Twelve M10 screws on a 98 mm circle pull a robot's cast arm against its elbow reducer, and carry 1,500 N m at worst by friction. Each is tightened to 45 kN. Their heads, 16 mm across, would sink into the aluminium, which bears 150 MPa at most. Design what goes between.

It lies on a flat floor in a round recess of 118 mm, on the same axis as the screw circle. The floor is 19 mm thick and has 11 mm holes for the screws. These are 35 mm long, and the reducer's threads are 12.5 mm deep. At least 10 mm of thread must engage, and no screw may touch bottom.

It is inside a closed arm, and is fitted by hand past the opening. Annual need: 300.

Bare heads would press 45,000 / 106 mm² = 424 MPa into the casting, nearly three times what it bears. Single washers could be only 20 mm across in this recess, and would still press 205 MPa, so I join them into one ring.

It runs from 80 to 116 mm in diameter: 1 mm past the heads on both sides, and 1 mm clear of the recess. Less its twelve 11 mm holes, 4,400 mm² is left, and 540 kN on that gives about 123 MPa.

The screws settle the thickness. It must be over 3.5 mm, or they touch bottom, and 6 mm at most, or they engage too little. At 5 mm they engage 11 mm.

C45 resists the heads better than mild steel. The ring is laser-cut from bright plate, which is flat as bought, then tumbled so that no burr carries the load, and blackened.

The part in OpenSCAD (millimetres):

```openscad
// Elbow clamp ring.

$fn = 192;

clear_10 = 11;
output_d = 98;
output_count = 12;
inner = 80;
outer = 116;
clamp_ring_t = 5; // steel rings spread the output screws' 45 kN each to 125 MPa on the casting
eps = 0.01;

module ring(d, count, start = 0) {
    for (k = [0 : count - 1])
        rotate([0, 0, start + 360 * k / count])
            translate([d / 2, 0, 0])
                children();
}

module bore(d, z0, z1) {
    translate([0, 0, z0 - eps])
        cylinder(d = d, h = z1 - z0 + 2 * eps);
}

difference() {
    cylinder(d = outer, h = clamp_ring_t);
    bore(inner, 0, clamp_ring_t);
    ring(output_d, output_count)
        bore(clear_10, 0, clamp_ring_t);
}
```
